Inside a crane's hollow column, a moving 12 mm hoist line must be kept away from hoses and cables. Heights count from the lower sheave's axis, on the slewing axis. At height 0 the line wanders 63 mm to each side; at 1,600 mm it always runs on the axis. The fixed base plate that can hold the part lies from 650 to 670 mm. Hoses come in from about 490 mm up and rise through openings in that plate that begin 74 mm from the axis. Above, they wind round the part as the crane slews ±135°. The turning floor's top is at 1,408 mm, and the upper sheave's rim comes down to 1,466 mm. The air is salty and the line wet. Yearly need: five.

The bore follows from the line's wander at the lower mouth. At 480 mm up, the line stands 63 x 1,120 / 1,600 = 44 mm off the axis, and its own radius makes that 50 mm. A tube of 110 x 3 mm has a bore radius of 52 mm, so the line clears it by 2 mm there and by much more higher up. Outside, 19 mm remain to the hose openings.

The lower end sits at 480 mm, just under the lowest hose. The upper end is at 1,440 mm: 32 mm above the turning floor, so a slack hose cannot slip over the edge, and still below the sheave.

It is standard 6061-T6 tube, sawn to 960 mm and welded into the base plate. Nothing loads it but rubbing hoses and an occasional touch of the line, so it needs no machining. A sawn edge would chafe line and hoses, though: the line passes 2 mm from the lower one, and hoses rub at the upper one. So both ends are rounded to 1 mm, inside and out, by hand before painting.

The model, in CadQuery:

```python
"""Line tube. z counts from the boat's keel, 1160 mm below the lower sheave's axis."""

import cadquery as cq

LINE_TUBE_D, LINE_TUBE_WALL, LINE_TUBE_Z = 110, 3, (1640, 2600)  # the line runs inside it, hoses and cables outside
LINE_TUBE_EDGE = 1  # both ends are rounded by hand, inside and out, so that they don't chafe line and hoses


def sleeve(bore, d, z0, z1):
    """A length of tube."""
    return cq.Workplane("XY", origin=(0, 0, z0)).circle(d / 2).circle(bore / 2).extrude(z1 - z0)


def make_line_tube():
    tube = sleeve(LINE_TUBE_D - 2 * LINE_TUBE_WALL, LINE_TUBE_D, *LINE_TUBE_Z)
    return tube.edges("%CIRCLE").fillet(LINE_TUBE_EDGE)


result = make_line_tube()
```
